A robot's right knee is turned by a rod on its inner side, which pushes or pulls with up to 8.4 kN and puts 129 N m into the shank; this piece takes that force and carries the shank. Along the knee axis from the leg's middle, positive inward, the 8 mm thick rod lies at 41 to 49 mm, on a 15 mm pin that is 45 mm from the axis and 27 degrees forward of the shank's upward line, with an 18 by 1.5 mm collar on the side away from the rod. Two roller bearings of 20 mm bore lie at ±17 to ±31, with a 0.5 mm sealing washer of 21.3 mm bore at 31; the shank has a 20.02 mm bore from −15 to 15 and an 8 mm spring pin fore and aft at 0, an end plate is held by an M5 screw at −31.2, and the yearly need is 20.

The rod pulls 21 mm outside the nearer bearing's middle: 8.4 kN × 21 mm = 176 N m. In a 20 mm shaft that is 225 MPa of bending, with 82 MPa of shear from the torque. A separate lever would need a key or a clamp exactly where both are high. I make lever and shaft one piece of 42CrMo4, which has the strength for it.

It is milled from a sawn block, and the shaft is ground to 20.01 mm so that the bearing rings press on. Where the shaft grows out of the lever it has a ground fillet of 0.6 mm, as large as the sealing washer's bore allows.

The lever is 9 mm thick and clears the rod by 0.5 mm. Its eye has a 12.5 mm radius round a press fit for the pin, and the pin's collar lies sunk in the far face. An 8 mm cross hole takes the spring pin, and the end is tapped M5, 13 mm deep.

The part in build123d (millimetres):

```python
"""Right knee lever."""

import math
from dataclasses import dataclass, replace
from build123d import *

LEFT, RIGHT = 1, -1
LEAD_IN = 0.4  # chamfer of bores and spigots
RING_PRESS = 0.01  # of a bearing's ring: N7 in a housing, k5 on a shaft
BOSS_D = 10
FAR = 400  # reaches through any piece
PITCH = {2.5: 0.45, 3: 0.5, 4: 0.7, 5: 0.8, 6: 1, 8: 1.25}
CLEARANCE = {2.5: 2.9, 2.9: 3.4, 3: 3.4, 4: 4.5, 5: 5.5}
TAP_DRILL = {2.5: 2.05, 3: 2.5, 4: 3.3, 5: 4.2, 6: 5, 8: 6.8}
COUNTERBORE = {2.5: 5, 2.9: 6.5, 3: 6.5, 4: 7.5, 5: 9.5}
SCREW_LENGTHS = (5, 6, 8, 10, 12, 16, 20, 25, 30, 35, 40, 45, 50)
BEARINGS = {"688": (8, 16, 5, 10.6), "6801": (12, 21, 5, 14.9), "6803": (17, 26, 5, 19.9), "6804": (20, 32, 7, 23.8), "6805": (25, 37, 7, 28.8), "NJ204": (20, 47, 14, 29.7)}  # bore, outside, width, inner ring
X, Y, Z = Vector(1, 0, 0), Vector(0, 1, 0), Vector(0, 0, 1)
SKETCH = {"x": (Plane.YZ, X), "y": (Plane.XZ, Y), "z": (Plane.XY, Z)}
CUT = Mode.SUBTRACT


def sin(angle):
    return math.sin(math.radians(angle))


def cos(angle):
    return math.cos(math.radians(angle))


def aim(origin, z_dir, y_dir=None):
    """A place whose z points along z_dir."""
    z_dir = Vector(z_dir).normalized()
    y_dir = Vector(y_dir) if y_dir is not None else Z if abs(z_dir.Z) < 0.9 else Y
    return Plane(origin, x_dir=y_dir.cross(z_dir), z_dir=z_dir).location


def bolt_circle(diameter, count):
    return [Pos(-diameter / 2 * sin(a), diameter / 2 * cos(a)) for a in ((k + 0.5) * 360 / count for k in range(count))]


def outline(*corners):
    """A face through corners (u, v) or (u, v, radius)."""
    points, runs = [Vector(c[0], c[1]) for c in corners], []
    for k, corner in enumerate(corners):
        p = points[k]
        if len(corner) == 2 or not corner[2]:
            runs.append((p,))
            continue
        a, b = (points[k - 1] - p).normalized(), (points[(k + 1) % len(points)] - p).normalized()
        half, r = a.get_angle(b) / 2, corner[2]
        runs.append((p + a * (r * cos(half) / sin(half)), p + (a + b).normalized() * (r / sin(half) - r), p + b * (r * cos(half) / sin(half))))
    return joined(runs)


def joined(runs):
    edges = []
    for run, after in zip(runs, runs[1:] + runs[:1]):
        if len(run) == 3:
            edges.append(Edge.make_three_point_arc(*run))
        if (after[0] - run[-1]).length > 1e-6:
            edges.append(Edge.make_line(run[-1], after[0]))
    face = Face(Wire(edges))
    return face if face.normal_at().Z > 0 else -face


def belt(*circles):
    """The face inside a belt laid anticlockwise round circles (u, v, radius); it runs behind those of negative radius."""
    normals = []
    for (u, v, r), (s, t, q) in zip(circles, circles[1:] + circles[:1]):
        normals.append(math.degrees(math.atan2(t - v, s - u) - math.acos((r - q) / math.hypot(s - u, t - v))))
    runs = []
    for k, (u, v, r) in enumerate(circles):
        turn = (normals[k] - normals[k - 1]) % 360 - 360 * (r < 0)
        runs.append(tuple(Vector(u + r * cos(a), v + r * sin(a)) for a in ([normals[k - 1] + turn * f for f in (0, 0.5, 1)] if r else [0])))
    return joined(runs)


def slab(axis, start, end, *faces, mode=Mode.ADD):
    plane, way = SKETCH[axis]
    extrude([(plane * face).translate(way * start) for face in faces], amount=abs(end - start), dir=way * math.copysign(1, end - start), mode=mode)


def bore(places, *steps):
    """Cuts a stepped hole at each place; steps are (diameter, z) along its wall."""
    tool = Solid.revolve(Plane.XZ * outline((0, steps[0][1]), *((d / 2, z) for d, z in steps), (0, steps[-1][1])), 360, Axis.Z)
    add([tool.moved(place) for place in places], mode=CUT)


def hole(places, d, z0, z1):
    bore(places, (d, z0), (d, z1))


def seat(places, d, z0, z1):
    """A fitting bore from its mouth at z0 to z1, with a lead-in."""
    bore(places, (d + 2 * LEAD_IN, z0), (d, z0 + math.copysign(LEAD_IN, z1 - z0)), (d, z1))


def tap(places, d, depth):
    """Blind threads that go down from each place, with the drill's run-on."""
    bore(places, (d, 0), (d, -depth), (TAP_DRILL[d], -depth), (TAP_DRILL[d], -depth - 2 * PITCH[d]))


@dataclass
class Fixing:
    """A set of screws. Each place lies on the joint face, with z toward the head. Cap screws are class 12.9; all threads in metal get medium thread locker."""

    d: float
    places: list
    grip: float
    thread: float
    standard: str = "ISO4762"

    @property
    def screw(self):
        if self.standard == "TAPPING":
            return f"TAPPING 2.9x{max(n for n in (9.5, 13, 16, 19, 22) if n <= self.grip + self.thread - 0.5)}"
        return f"{self.standard} M{self.d}x{max(n for n in SCREW_LENGTHS if n <= self.grip + self.thread - 1.5 * PITCH[self.d] + 1e-6)}"

    def __add__(self, other):
        return replace(self, places=self.places + other.places)

    def at(self, *places):
        return replace(self, places=[a * b for a in places for b in self.places])

    def clear(self, top=0):
        """Clearance holes, counterbored up to top."""
        d, wide = CLEARANCE[self.d], COUNTERBORE[self.d]
        if self.standard == "ISO10642":
            bore(self.places, (d, 0), (d, self.grip - (2.24 * self.d - d) / 2), (2.24 * self.d, self.grip))
        else:
            bore(self.places, (d, 0), (d, self.grip), *([(wide, self.grip), (wide, top)] if top else []))

    def tapped(self, through=0):
        if through:
            hole(self.places, self.d, 0, -through)
        elif self.standard == "TAPPING":
            hole(self.places, 2.3, 0, -self.thread)
        else:
            tap(self.places, self.d, self.thread)

    def bosses(self, length=60):
        return [Solid.make_cylinder(BOSS_D / 2, abs(length), Plane.XY.offset(min(length, 0))).moved(place) for place in self.places]


def screws(d, way, points, grip, thread, standard="ISO4762"):
    return Fixing(d, [aim(p, way) for p in points], grip, thread, standard)


CAP = 3  # bearing cap: flange, and the pilot nose in front of it
BEARING_FRONT = -2
BULKHEAD = 8
SPIGOT = 1.5  # of the cover, in the motor housing
BOARD = 1.6
CLAMP_DISC = 2
CARRIER_FACE = -5  # a planet carrier's hub reaches this far into the roller bearing, which centres it
SIGNAL_PITCH = 2
KEY_LENGTH = 6
KEY_PROUD = 1  # into the keyway
NIP = 0.03  # the flange is faced so much short of the roller bearing's measured width: the output screws clamp the inner ring
READ_HEAD, READ_GAP, OUTPUT_MAGNET = 1.5, 0.5, 2  # the output encoder behind the cover, along the axis
READ_LEAD_ANGLE = 45
READ_LEAD_PITCH = 1


@dataclass(frozen=True)
class Drive:
    name: str
    front_d: float
    front: tuple  # bolt circle, count, screw, thread depth
    roller: tuple  # crossed roller bearing: bore, outside, width, rollers' circle, roller
    flange_d: float
    seal_d: float
    nose_d: float
    out: float  # output face
    output: tuple  # bolt circle, count, screw, thread depth
    pilot_d: float
    bore_d: float  # of the rotor shaft, for the sleeve
    ratio: int
    cup: float  # depth of the flexspline's cup; 0 for a planetary set
    gear: tuple  # pitch diameter and width of the ring
    input_d: float
    bearing: str
    motor: tuple  # outside, stack, over the windings, air gap diameter, air gap, rotor bore, bare rim, slots
    brake: float  # its length
    shell_d: float
    rear_d: float
    rear: tuple  # bolt circle, count, screw, thread depth
    cover: float
    boss: tuple  # diameter and height of the cover's pilot
    boot: tuple  # the potting round the chain's leads, where they are soldered into the board's tongue: width, length, depth
    rated: float
    peak: float
    stages: tuple  # of a planetary set, from the motor on: the sun's pitch diameter and the width
    dowel: tuple  # at the output: circle, diameter, length
    pins: tuple  # the windings' terminals: circle and diameter

    register_d = property(lambda m: math.ceil(m.gear[0] + 2) if m.cup else m.roller[1] - 4)
    cup_boss = property(lambda m: m.output[2] + 1)
    roller_back = property(lambda m: BEARING_FRONT - m.roller[2])
    gear_front = property(lambda m: m.roller_back - (CLAMP_DISC + m.cup if m.cup else 2))
    gear_back = property(lambda m: m.gear_front - m.gear[1])
    motor_front = property(lambda m: m.gear_back - BULKHEAD)
    winding = property(lambda m: (m.motor[2] - m.motor[1]) / 2)
    stack_front = property(lambda m: m.motor_front - 1 - m.winding)
    stack_back = property(lambda m: m.stack_front - m.motor[1])
    motor_back = property(lambda m: m.stack_back - m.winding - 1)
    board_z = property(lambda m: m.motor_back - (m.brake + 2 if m.brake else 0) - 4)
    housing_end = property(lambda m: m.board_z - SPIGOT)
    back = property(lambda m: m.housing_end - m.cover)
    shoulder_d = property(lambda m: BEARINGS[m.bearing][0] + 2.5)
    sleeve_d = property(lambda m: m.bore_d - 1)
    boot_r = property(lambda m: m.rear_d / 2 + 0.5 + m.boot[2] / 2)
    output_face = property(lambda m: m.roller_back - CLAMP_DISC if m.cup else CARRIER_FACE)
    flange_face = property(lambda m: (m.roller_back if m.cup else CARRIER_FACE) + NIP)
    input_front = property(lambda m: m.gear_front - 0.5 if m.cup else m.gear_back - 1 + m.stages[0][1])
    dowels = property(lambda m: [Pos(0, way * m.dowel[0] / 2) for way in (1, -1)])
    boss_end = property(lambda m: m.back - m.boss[1])
    sleeve_end = property(lambda m: m.boss_end - READ_HEAD - READ_GAP - OUTPUT_MAGNET)
    boss_wall = property(lambda m: (BEARINGS[m.bearing][1] + m.boss[0]) / 4)  # radius of its middle
    read_lead = property(lambda m: Pos(m.boss_wall * cos(READ_LEAD_ANGLE), m.boss_wall * sin(READ_LEAD_ANGLE)))
    peg = property(lambda m: Pos(0, -m.boss_wall, m.board_z + BOARD - KEY_LENGTH))
    stator_key = property(lambda m: aim((0, m.motor[0] / 2 - KEY_PROUD, (m.stack_front + m.stack_back) / 2), Y))
    brake_key = property(lambda m: aim((0, m.motor[0] / 2 - KEY_PROUD, m.motor_back - 4.5), Y))
    closed = property(lambda m: m is not SMALL)  # has screws of its own for when the link's are out

    def closing_screws(self):
        return Fixing(3, [Pos(0, way * self.front[0] / 2, -CAP) for way in (1, -1) if self.closed], CAP, 9 - CAP - self.gear_back, "ISO10642")

    def guide(self):
        """In the board's tongue. It enters the housing before the rear bearing meets its journal, and 4 mm before the terminals meet their sockets."""
        x, r = self.boot[0] / 2 - 3.5, (self.motor[0] + self.rear_d) / 4
        return Pos(-x, math.sqrt(r * r - x * x), self.back)

    def read_pads(self):
        return [self.read_lead * Pos(x * READ_LEAD_PITCH / 2, y * READ_LEAD_PITCH / 2) for x in (1, -1) for y in (1, -1)]

    def terminals(self, angle, count=1):
        return [Rot(0, 0, angle) * Pos(self.pins[0] / 2, (k - (count - 1) / 2) * SIGNAL_PITCH) for k in range(count)]

    def front_screws(self, grip):
        pcd, count, d, thread = self.front
        return Fixing(d, bolt_circle(pcd, count), grip, thread - self.gear_back)

    def output_screws(self, grip):
        pcd, count, d, thread = self.output
        return Fixing(d, [Pos(0, 0, self.out) * p for p in bolt_circle(pcd, count)], grip, self.out - self.output_face + thread)

    def rear_screws(self, grip):
        pcd, count, d, thread = self.rear
        return Fixing(d, [Pos(0, 0, self.back) * p * Rot(180, 0, 0) for p in bolt_circle(pcd, count)], grip, self.cover + thread)


LEG = Drive("Leg", 98, (89, 6, 4, 9.1), (50, 80, 13, 64.3, 4.9), 58, 66, 72, 9, (40, 6, 5, 12), 26, 10, 30, 0, (72, 15), 14, "6803",
            (100, 15, 27, 75, 0.6, 62, 2.5, 24), 0, 105, 114, (107, 6, 4, 8.2), 3, (36, 4), (32, 10, 8), 66, 129, ((18, 3.5), (14.4, 9.5)), (40, 5, 28), (88, 2.4))
SMALL = Drive("Small", 50, (44, 6, 3, 8), (20, 36, 8, 27.7, 3), 24, 30, 33, 4, (14, 4, 3, 5), 8, 5, 100, 6.5, (35.6, 4.5), 7, "688",
              (40, 8, 15.2, 25.5, 0.4, 17, 1.5, 12), 0, 50, 50, (45, 4, 2.5, 7), 2, (26, 4), (16, 6, 5), 5.4, 11, (), (14, 3, 24), (34, 0.8))
THIGH_X = (55, 62)  # faces of the side plates
KNEE_CRANK = 45
KNEE_CRANK_ANGLE = 27  # from the thigh's axis toward the front, with the knee straight
CRANK_X = (THIGH_X[0] + LEG.back - LEG.out - 9, THIGH_X[0] + LEG.back - LEG.out)
KNEE_PIN_D = 15  # for 8.4 kN in the rod: the drive's peak at either end of the knee's range
KNEE_EYE = 12.5
KNEE_COLLAR = (18, 1.5)
KNEE_BEARING = "NJ204"  # an opposed pair of roller bearings, 22 kN static: the overhung rod puts 12 kN on the nearer one
SEALING_WASHER = (44, 0.5, 0.2)  # outside, thickness, and its gap to the bearing's outer ring
FORK_X = (CRANK_X[1] + SEALING_WASHER[1], 44)
KNEE_ROOT = 0.6  # the ground fillet where the knee shaft grows out of its lever
KNEE_WASHER = (28, 4)  # the end plate at the shaft's other end
KNEE_SCREW = screws(5, Z, [(0, 0, 0)], KNEE_WASHER[1] + SEALING_WASHER[1], 13)
KNEE_FLOAT = 0.2  # end play between the two bearings' ribs: the far inner ring is pressed flush with the shaft's end
KNEE_SHAFT_END = aim((KNEE_FLOAT - FORK_X[0], 0, 0), X)


def knee_arm(hub, angle=0):
    pin = (-KNEE_CRANK * sin(angle), KNEE_CRANK * cos(angle))
    slab("x", *CRANK_X, belt((0, 0, hub), (*pin, KNEE_EYE)))
    place, floor = [aim((0, *pin), X)], CRANK_X[1] - KNEE_COLLAR[1]
    hole(place, KNEE_COLLAR[0] + 0.3, floor, CRANK_X[1])
    seat(place, KNEE_PIN_D - 0.03, floor, CRANK_X[0])


def knee_lever(stock=0):
    """Lever and knee shaft are one piece, so that no joint carries the rod's torque and tilt. stock: on the shaft, for grinding."""
    r, root, end = (BEARINGS[KNEE_BEARING][0] + RING_PRESS) / 2 + stock, CRANK_X[1], KNEE_SHAFT_END.position.X
    flank = [(root, r), (end, r)] if stock else [(root, r, KNEE_ROOT), (end - LEAD_IN, r), (end, r - LEAD_IN)]
    with BuildPart() as lever:
        knee_arm(17, KNEE_CRANK_ANGLE)
        revolve(outline((CRANK_X[0], 0), (CRANK_X[0], r + 2), (root, r + 2), *flank, (end, 0)), axis=Axis.X)
        hole([aim((0, 0, 0), Y)], 8, -FAR, FAR)  # for the spring pin
        KNEE_SCREW.at(KNEE_SHAFT_END).tapped()
    return lever.part


KNUCKLES = {name: Pos(1, y, -108) for name, y in (("index", -30), ("middle", -10), ("ring", 10), ("little", 30))}
SIDES = {LEFT: "left", RIGHT: "right"}


def xyz(vector):
    return [round(c, 5) for c in vector]


def thread(d, start, end, male=False, pitch=0):
    return {"male": male, "d": d, "pitch": pitch or PITCH[d], "from": xyz(Vector(start)), "to": xyz(Vector(end))}


def grip(side, angle):
    return {f"{SIDES[side]} {name} finger": angle for name in KNUCKLES}


shape = knee_lever()
about = Plane.YZ

with BuildPart() as twin:
    add(shape)
    mirror(about=about, mode=Mode.REPLACE)

result = twin.part
```
